Two of these gears stand opposite each other round a central sun and drive the cranks of a reducer. Both must mesh at once with the cranks in the same phase.

- Sun: 57 teeth, module 1, 20 degrees, 6.3 mm wide, 48 mm from the crank's axis.
- Crank end: a soft external spline of 26 teeth, module 0.5, 25 degrees, 13.9 mm over the tips, with a timing hole in its end face.
- Circlips on the crank stand 6 mm apart and hold the gear.
- No play is allowed on the spline, as torque reverses.
- Torque reaches 17 N m at an emergency stop.
- Soft grease; 6,000 a year. Teeth can't be ground after hardening.

A centre distance of 48 mm with a 57-tooth sun leaves 2 x 48 - 57 = 39 teeth. The circlips set the width at 6 mm. At an emergency stop the teeth carry 17 / 0.0195 = 870 N, an estimated 530 MPa at the root, so the gear is carburised 16MnCr5.

It is turned from bar, broached, hobbed and hardened, and only the faces are ground. The teeth are thinned by 0.03 mm, so that they still run freely as hardened.

The splined hub has no flank clearance. Being hard, it sizes the soft crank spline as it is pushed on, and a conical mouth on the lower face starts it.

A 2 mm hole, 12 mm off centre, lies under a tooth gap. Teeth are cut from it, and the gear goes on with it toward the crank's hole. One spline step is 39 / 26 = 1.5 teeth, so a gear one step out won't mesh.

The part in CadQuery (millimetres):

```python
"""Planet gear."""

from math import acos, cos, degrees, pi, radians, sin, tan
import cadquery as cq

FINE_EDGE = 0.3
PRESSURE_ANGLE = 20
MODULE = 1
PLANET_TEETH = 39
BACKLASH = 0.03
PLANET_W = 6
TIMING_D = 2
PLANET_MARK_R = 12
SPLINE_MODULE, SPLINE_TEETH, SPLINE_ANGLE, SPLINE_SHIFT = 0.5, 26, 25, -0.1
HUB_TIP_D, HUB_ROOT_D, HUB_MOUTH_D = 12.3, 14.1, 13.2  # no play on the flanks: the planet's hard hub sizes the soft spline as it is pushed on


def polar(r, angle):
    return cq.Vector(r * cos(radians(angle)), r * sin(radians(angle)))


def half_tooth(r, module, teeth, angle, shift, thinning):
    """Half the angle that an involute tooth spans at radius r."""
    alpha, pitch_r = radians(angle), module * teeth / 2
    at_r = acos(min(1, pitch_r * cos(alpha) / r))
    thickness = module * (pi / 2 + 2 * shift * tan(alpha)) - thinning
    return degrees(thickness / (2 * pitch_r) + tan(alpha) - alpha - tan(at_r) + at_r)


def patterned(edges, count):
    """The wire made of one pitch of an outline, repeated round Z."""
    return cq.Wire.assembleEdges(
        [edge.rotate(cq.Vector(0, 0, 0), cq.Vector(0, 0, 1), k * 360 / count) for k in range(count) for edge in edges]
    )


def toothed(module, teeth, root_d, tip_d, angle=PRESSURE_ANGLE, shift=0, thinning=BACKLASH, foot=0.0):
    """Outline of involute teeth, one of them on +X. foot: the height of the fillet at the root."""
    radii = [root_d / 2 + foot + (tip_d / 2 - root_d / 2 - foot) * k / 2 for k in range(3)]
    flank = [(r, half_tooth(r, module, teeth, angle, shift, thinning)) for r in radii]
    toe = flank[0][1] + degrees(0.85 * foot / (root_d / 2))
    tooth = []
    for side in (-1, 1):
        edge = cq.Edge.makeThreePointArc(*[polar(r, side * half) for r, half in flank])
        tooth.append(edge)
        if foot:
            tooth.append(cq.Edge.makeTangentArc(edge.startPoint(), edge.tangentAt(0) * -1, polar(root_d / 2, side * toe)))
    tooth.append(cq.Edge.makeThreePointArc(*[polar(tip_d / 2, side * flank[-1][1]) for side in (-1, 0, 1)]))
    tooth.append(
        cq.Edge.makeThreePointArc(*[polar(root_d / 2, 180 / teeth + side * (180 / teeth - toe)) for side in (-1, 0, 1)])
    )
    return patterned(tooth, teeth)


def tip_d(module, teeth):
    return module * (teeth + 2)


def gear_outline(module, teeth):
    return toothed(module, teeth, module * (teeth - 2.5), tip_d(module, teeth) + 0.2, foot=0.3 * module)


def hub_spline():
    return toothed(SPLINE_MODULE, SPLINE_TEETH, HUB_TIP_D, HUB_ROOT_D, SPLINE_ANGLE, SPLINE_SHIFT, thinning=0)


PLANET_D = tip_d(MODULE, PLANET_TEETH)

teeth = cq.Workplane("XY").add(gear_outline(MODULE, PLANET_TEETH)).toPending().extrude(PLANET_W)
spline = cq.Workplane("XY").add(hub_spline()).toPending().extrude(PLANET_W)
mouth = cq.Solid.makeCone(HUB_MOUTH_D / 2, HUB_MOUTH_D / 2 - 1, 1)

planet = (
    cq.Workplane("XY")
    .circle(PLANET_D / 2)
    .extrude(PLANET_W)
    .edges("%CIRCLE")
    .chamfer(FINE_EDGE)
    .intersect(teeth)
    .cut(spline)
    .cut(cq.Workplane(obj=mouth))
    .cut(cq.Workplane("XY").center(-PLANET_MARK_R, 0).circle(TIMING_D / 2).extrude(PLANET_W))
)

result = planet
```
